- Closes the rear of an oil-filled underwater motor, holds its rear bearing and joins the motor to its oil compensator. 320 a year.
- Datum: the motor can's end face. The can is 46 mm across; its bore is 40.2, widened to 41.2 for the first 7 mm. Three M3 screws enter radially, 4.5 mm in. Windings begin 15 mm in.
- Bearing 8 × 19 × 6, from 7 to 13 mm in, pushed forward by a 1 mm wave spring (25 N) and free to slide.
- Behind: a dome with an M40 × 1 internal thread, about 6 mm long, clamps a diaphragm with a 36 × 2 rim and 30 bore, through a 0.5 mm slip washer on the rim. Its piston needs 5 mm of inward travel and then a stop.
- Outside: a three-core socket and a fill valve, both M10 × 1 with face seals, and a zinc anode on an M5 × 6 stud. All are 16 mm hexagons.
- Oil stands 0.2 bar above the sea, down to 300 m.

Bearing, seal and can must share one axis, so I turn the bell from 6061 bar, with spigot and bearing seat cut in one chucking. The spigot is 40.06 mm before hard anodising and carries a groove for one 2 mm O-ring. A wider step behind it fills the can's entry and takes the three M3 threads.

The bearing seat is 8 mm deep, for spring and bearing. It must be masked when the bell is anodised: 0.02 mm of coat a side would close its 19.01 mm to 18.97, and the 19 mm bearing could not slide. From there a 15 mm bore leads oil to the compensator, where a shoulder stops the piston after 5 mm. Two 4.5 mm holes beside the bearing pass leads and oil.

Socket, valve and anode need flat seats. Three flats, 21 mm from the axis, are 18.8 mm wide and just hold a 16 mm hexagon's corners. The anode's hole is blind and leaves 3.9 mm to the bore, so its wear cannot open the motor. The M5 and M3 threads must be masked too, and so must the can's countersinks under the M3 heads: the anode's current reaches the bell through its stud, and the can only through these screws.

The part in CadQuery (millimetres):

```python
"""End bell. The can's end face lies at z = -87, and +z points into the can."""

import math
import cadquery as cq

CAN_R = 23
STATOR_R = 20
CAN_END = -87
BELL_END = -107
TAIL_Z = -115
BELL_BORE_R = STATOR_R + 0.1
BEARING_Z, BELL_SCREW_Z, BELL_PORT_Z, BELL_FLAT, LEAD_R = -80, -82.5, -97, 21, 12.7
TAIL_THREAD = 40
WAVE_H = 1
OIL_R = 15
OIL_WAY_R = 7.5
RIM_R = 18
RIM_T = 2
RIM_SQUEEZE = 0.4
SLIP_T = 0.5
PISTON_RESERVE = 5
PORT_THREAD = 10
PORT_TAP = 8
STUD_THREAD = 5
STUD_L = 6
PITCH = {3: 0.5, 5: 0.8}
CORE = {3: 2.5, 5: 4.2}
STEP = 0.5
COAT = 0.02  # what hard anodising adds to a face. Seal bores and spigots stay coated, so spigots and O-ring grooves are cut two coats small on the radius


def polar(r, angle, z=0):
    return cq.Vector(r * math.cos(math.radians(angle)), r * math.sin(math.radians(angle)), z)


def hole(spot, along, d, depth):
    return cq.Workplane(cq.Plane(origin=spot, normal=along)).circle(d / 2).extrude(depth)


def tapped(spot, along, size, depth):
    """A blind hole is drilled three pitches past its thread."""
    return hole(spot, along, CORE[size], depth + 3 * PITCH[size]).union(hole(spot, along, size, depth))


def port(spot, along, depth, thread):
    """M10 x 1 seat of a penetrator, socket, valve or plug; in a thick wall only its start is tapped."""
    return hole(spot, along, PORT_THREAD - 1, depth).union(hole(spot, along, PORT_THREAD, thread))


def anode_seat(spot, along):
    """Blind, so that no wear or change of an anode opens the housing."""
    return tapped(spot, along, STUD_THREAD, STUD_L + 1.5 * PITCH[STUD_THREAD])


STRUT_ANGLES = (0, 120, 240)
BEARING_SEAT = 9.5 + 0.005
BELL_FACE, WAVE_SEAT = CAN_END + 14, BEARING_Z - WAVE_H
SPIGOT_PLAY, RING_DEPTH = 0.03 + 2 * COAT, 1.6 + 2 * COAT  # on the radius, before anodising
SPIGOT_R = BELL_BORE_R - SPIGOT_PLAY
RIM_SEAT = TAIL_Z + SLIP_T + RIM_T - RIM_SQUEEZE
PISTON_STOP = RIM_SEAT + PISTON_RESERVE
BELL_GROOVE = (BELL_FACE - 4.65, BELL_FACE - 2, BELL_BORE_R - RING_DEPTH)

outside = [
    (TAIL_THREAD / 2 - 0.7, TAIL_Z),
    (TAIL_THREAD / 2, TAIL_Z + 0.7),
    (TAIL_THREAD / 2, BELL_END),
    (CAN_R - 0.3, BELL_END),
    (CAN_R, BELL_END + 0.3),
    (CAN_R, CAN_END - 0.3),
    (CAN_R - 0.3, CAN_END),
    # the step that fills the can's widened entry
    (SPIGOT_R + STEP, CAN_END),
    (SPIGOT_R + STEP, CAN_END + 6.2),
    (SPIGOT_R, CAN_END + 6.2 + STEP),
    (SPIGOT_R, BELL_FACE - 0.5),
    (SPIGOT_R - 0.5, BELL_FACE),
]
inside = [
    (RIM_R + 0.1, TAIL_Z),
    (RIM_R + 0.1, RIM_SEAT),
    (OIL_R, RIM_SEAT),
    (OIL_R, PISTON_STOP),
    (OIL_WAY_R + 0.5, PISTON_STOP),
    (OIL_WAY_R, PISTON_STOP + 0.5),
    (OIL_WAY_R, WAVE_SEAT),
    (BEARING_SEAT, WAVE_SEAT),
    (BEARING_SEAT, BELL_FACE - 0.5),
    (10, BELL_FACE),
]
result = cq.Workplane("XZ").polyline(outside + inside[::-1]).close().revolve(360, (0, 0), (0, 1))

for z0, z1, r in (BELL_GROOVE, (BELL_END - 2, BELL_END, TAIL_THREAD / 2 - 0.8)):
    result = result.cut(cq.Workplane("XY", origin=(0, 0, z0)).circle(r + 10).circle(r).extrude(z1 - z0))

# flats for the face seals and the anode
for angle in (0, 90, 180):
    flat = cq.Workplane("XY").box(CAN_R, CAN_R, -TAIL_Z, centered=(False, True, True))
    result = result.cut(flat.translate((BELL_FLAT, 0, BELL_PORT_Z)).rotate((0, 0, 0), (0, 0, 1), angle))

for angle in STRUT_ANGLES:
    result = result.cut(tapped(polar(BELL_BORE_R + STEP, angle, BELL_SCREW_Z), -polar(1, angle), 3, 6.7))

# for the leads, for the oil
for angle, z in ((180, BELL_PORT_Z), (300, PISTON_STOP)):
    result = result.cut(hole(polar(LEAD_R, angle, BELL_FACE), cq.Vector(0, 0, -1), 4.5, BELL_FACE - z))

# socket, fill valve, anode
for angle in (180, 90):
    result = result.cut(port(polar(BELL_FLAT, angle, BELL_PORT_Z), -polar(1, angle), BELL_FLAT - OIL_WAY_R + 2, PORT_TAP))
result = result.cut(anode_seat(polar(BELL_FLAT, 0, BELL_PORT_Z), -polar(1, 0)))
```
